Tilted back 45° for cleaning, a granulator's hopper and upper chamber are held open by a sprung plunger. Its pin snaps out over a horn on the fixed chamber wall. Needed: the bracket that carries the plunger on the tilting half. Datum: the hinge's axis, with the chamber shut.
- Plunger: M16 x 1.5 sleeve, parallel to the hinge, 103 in front of it and 14.5 below. Its 10 pin has only 2 of play over the horn, so this place matters.
- The bracket is welded to the chamber's back wall, whose front face is 47 in front of the hinge.
- It swings past the fixed wall's outer face and must not rub. The pin reaches 9 in over the horn.
- A bearing cover stands 124 in front of the hinge, and the bracket sweeps past it.
- Load: someone pulls the open hopper shut with 150 N at 0.777 m. The horn's top is level and meets the pin 83 in front of the hinge, which makes 1,400 N at the pin, straight up.
- 200 machines a year, one on each.

The plunger needs a thread 56 in front of the wall that carries it, so the bracket is a short cantilever: a flat S235 plate 10 thick, standing 3 off the fixed wall.

It tapers with the load. At the wall it is 55 deep. The horn's push meets the tilted plate at 45° and passes 48 from the middle of this section, where 1,400 x 48 ÷ 5,040 mm³ gives 13 MPa; the 990 N that pull along the plate add 2 MPa. They act at the middle of the pin's 9 over the horn, 12.5 to the side of the plate's middle, and so also bend it flat: 990 x 12.5 ÷ 917 mm³ gives another 13.5 MPa, which makes 29 MPa in all. At the front it ends in an eye of radius 16, which leaves 8 of steel round the thread. A larger eye would cost clearance: its outermost point swings at 104 + 16 = 120 from the hinge, and the bearing cover stands at 124.

The plate's 10 mm is also the length of thread that holds the sleeve. Staying close to the fixed wall keeps the pin's overhang short, so the load twists the plate little.

The outline is laser cut. The M16 x 1.5 hole is made only after welding, in a jig that sits in the hinge's bores and bears on the heel of the chamber's tail rib, which lands on the deck at full tilt. The hole's distance from the hinge and its angle to that heel decide whether the pin clears the horn, and welding would shift both. The bracket is painted with the chamber, its thread masked.

The model, in OpenSCAD:

```openscad
// Catch bracket, with the chamber shut.
// y runs to the rear from the rotor's axis, z up from the floor: the hinge's axis is at y = 252, z = 538.2.
// x = 0 is the face toward the fixed wall.

$fn = 96;

BASE_TOP = 465;
PLATE_T = 15;
DECK_Z = BASE_TOP + PLATE_T;
BED_Z = DECK_Z + 1;
BEARING_H = 57.2;
AXIS_Z = BED_Z + BEARING_H;
RIB_T = 10;
CHAMBER_Y = 220;
CHAMBER_IN = CHAMBER_Y - PLATE_T;
HINGE = [252, AXIS_Z];
STAY_R = 104;
STAY_ANGLE = 188;
STAY_EYE_R = 16;
STAY_EYE_D = 16;
STAY_ROOT_H = 55;
SHOULDER_R = 12;
eps = 0.01;

function polar(radius, angle, centre = [0, 0]) =
    centre + radius * [cos(angle), sin(angle)];

function arc(radius, start, end, centre, steps = 24) =
    [for (i = [0 : steps]) polar(radius, start + (end - start) * i / steps, centre)];

STAY = polar(STAY_R, STAY_ANGLE, HINGE);

y = STAY[0];
z = STAY[1];
r = STAY_EYE_R;

// The top edge slopes from the shoulder up to the root at the chamber wall.
shoulder = [y - r, z + r - 4];
root = [CHAMBER_IN, z - r + STAY_ROOT_H];
slope = atan2(root[1] - shoulder[1], root[0] - shoulder[0]);
shoulder_centre = shoulder + SHOULDER_R * [1, tan(slope) - 1 / cos(slope)];

// Drawn in (y, z), extruded along x.
rotate([90, 0, 90])
difference() {
    linear_extrude(RIB_T)
        polygon(concat(
            [[CHAMBER_IN, z - r], root],
            arc(SHOULDER_R, 90 + slope, 180, shoulder_centre),
            arc(r, 180, 270, STAY)
        ));
    translate([y, z, -eps])
        cylinder(d = STAY_EYE_D, h = RIB_T + 2 * eps);
}
```
